A small air damper steadies a pendulum inside a square table leg. It needs a support that hangs from the leg's steel cap plate, across one corner of the leg.

- Damper: its axis is level, 75 mm below the cap plate, and points from the pendulum into the corner. Its end face, 32 mm across, stands 83 mm from the pendulum's axis and has two M4 threads, 11 mm above and below centre.
- The damper breathes through a 6 mm porous disc in the middle of that face; keep the disc open.
- Force along the damper: about 3 N either way, an estimate still to be tested. The support should give less than 0.1 mm.
- Room: the leg's inner walls meet at 106 mm from the pendulum's axis and leave 40 mm of width at 86 mm.
- Cap plate and damper are lowered into the leg as one unit, past corner plates whose edges lie 88 mm from the axis.
- 600 pieces a year, in dry indoor air.

A flat strip does this job: 34 x 95 x 3 mm, laser cut from mild steel S235, which welds straight to the cap plate.

The way in decides the thickness. Between the damper's face at 83 mm and the corner plates at 88 mm there are 5 mm. A 3 mm strip passes with 2 mm to spare, but only if nothing stands out behind it. The two M4 holes are therefore countersunk, as a raised screw head would catch on the corner plate. The strip is welded on the pendulum's side only: the corner plate ends up right under the cap plate, and a 3 mm bead on the back would foul it by 1 mm.

At 34 mm the strip is a little wider than the damper's face and still clears the leg's walls by about 2 mm.

As a cantilever 75 mm long it has a stiffness of 3 x 210 000 x 76.5 / 75³ = 114 N/mm, so 3 N bends it by 0.03 mm.

An 8 mm hole on the damper's axis leaves the whole 6 mm disc open. The strip runs on 20 mm below that axis, which leaves 4.5 mm of metal under the lower countersink.

The model, in CadQuery:

```python
"""Dashpot wall: the damper is screwed to it and breathes through it.
The origin lies on the damper's axis, in its end face; y points up to the cap plate, z into the leg's corner."""

import cadquery as cq

CLEAR = {3: 3.4, 4: 4.5, 5: 5.5, 6: 6.6, 8: 9, 10: 11}  # clearance holes by thread
SINK = 2.24  # ISO 10642 head, in thread diameters
LEG_TOP = 666
SHEET = 3
SUPPORT_T = 6
SHELL_TOP = LEG_TOP - SUPPORT_T
WALL_W = 34
DASH_Z = 585
DASH_SCREWS = 22
DASH_VENT = 8
DASH_WALL_END = 20


def plate(length, width, t, corner):
    return (
        cq.Workplane("XY")
        .box(length, width, t, centered=(True, True, False))
        .edges("|Z")
        .fillet(corner)
    )


wall = (
    plate(WALL_W, SHELL_TOP - DASH_Z + DASH_WALL_END, SHEET, 1)
    .translate((0, (SHELL_TOP - DASH_Z - DASH_WALL_END) / 2, 0))
    .faces(">Z")
    .workplane(origin=(0, 0, SHEET))
    .hole(DASH_VENT)
    .faces(">Z")
    .workplane(origin=(0, 0, SHEET))
    .rarray(1, DASH_SCREWS, 1, 2)
    .cskHole(CLEAR[4], SINK * 4, 90)
)

result = wall
```
